Two discs of a sample rack must stay 57 mm apart, face to face, on three posts at a radius of 66 mm, where both discs have 4.5 mm holes. The nearest sample tubes can come within 6.8 mm of a post's axis. When a user lifts the full rack askew, one post may carry the whole 11 N in tension; water and dilute reagents drip on it, and 450 are needed a year.

A screw through each disc is the simplest joint, so the post takes an M4 thread in both ends, 14 mm deep. In a length of 57 mm the two holes stay well apart.

The load would allow a much thinner post; the thread decides. At 11 mm across, 3.5 mm of acetal surrounds it, and the tubes still pass 1.3 mm away. The full end faces also give each disc a broad seat, which keeps it square.

Acetal resists the drips without a coating and turns cleanly. The post is turned, drilled and tapped from both ends. The three lengths matter, since they keep the discs parallel. Chamfers of 0.3 mm take off the edges.

The part in build123d (millimetres):

```python
"""Rack post."""

from build123d import *

DISC_T = 5
LOWER_DISC_Z = 149
UPPER_DISC_Z = 211
RACK_POST_D = 11
COARSE = {2.5: 0.45, 3: 0.5, 4: 0.7, 5: 0.8, 6: 1}
CUT = Mode.SUBTRACT
FLIP = Rot(180, 0, 0)


def half_section(*corners):
    """The sketch that a round piece is revolved from. A corner is (diameter, z) or (diameter, z, chamfer)."""
    spots, points = [Vector(c[0] / 2, c[1]) for c in corners], []
    for k, (corner, spot) in enumerate(zip(corners, spots)):
        points += [spot + (spots[(k + side) % len(spots)] - spot).normalized() * corner[2] for side in (-1, 1)] if len(corner) > 2 else [spot]
    with BuildSketch(Plane.XZ) as sketch:
        Polygon(*[(p.X, p.Y) for p in points], align=None)
    return sketch.sketch


def bored(*steps):
    """The room of a hole that goes down from z = 0, from its (diameter, depth) corners."""
    with BuildPart() as room:
        revolve(half_section((0, 0), *[(d, -depth) for d, depth in steps]), Axis.Z)
    return room.part


def tapped(d, depth):
    core, run_out = d - COARSE[d], depth + 2.5 * COARSE[d]
    return bored((d, 0), (d, depth), (core, depth), (core, run_out), (0, run_out + 0.3 * core))


def cut(room, *places):
    with Locations(*places):
        add(room, mode=CUT)


length = UPPER_DISC_Z - LOWER_DISC_Z - DISC_T
with BuildPart() as post:
    revolve(half_section((0, 0), (RACK_POST_D, 0, 0.3), (RACK_POST_D, length, 0.3), (0, length)), Axis.Z)
    cut(tapped(4, 14), Pos(0, 0, length), FLIP)

result = post.part
```
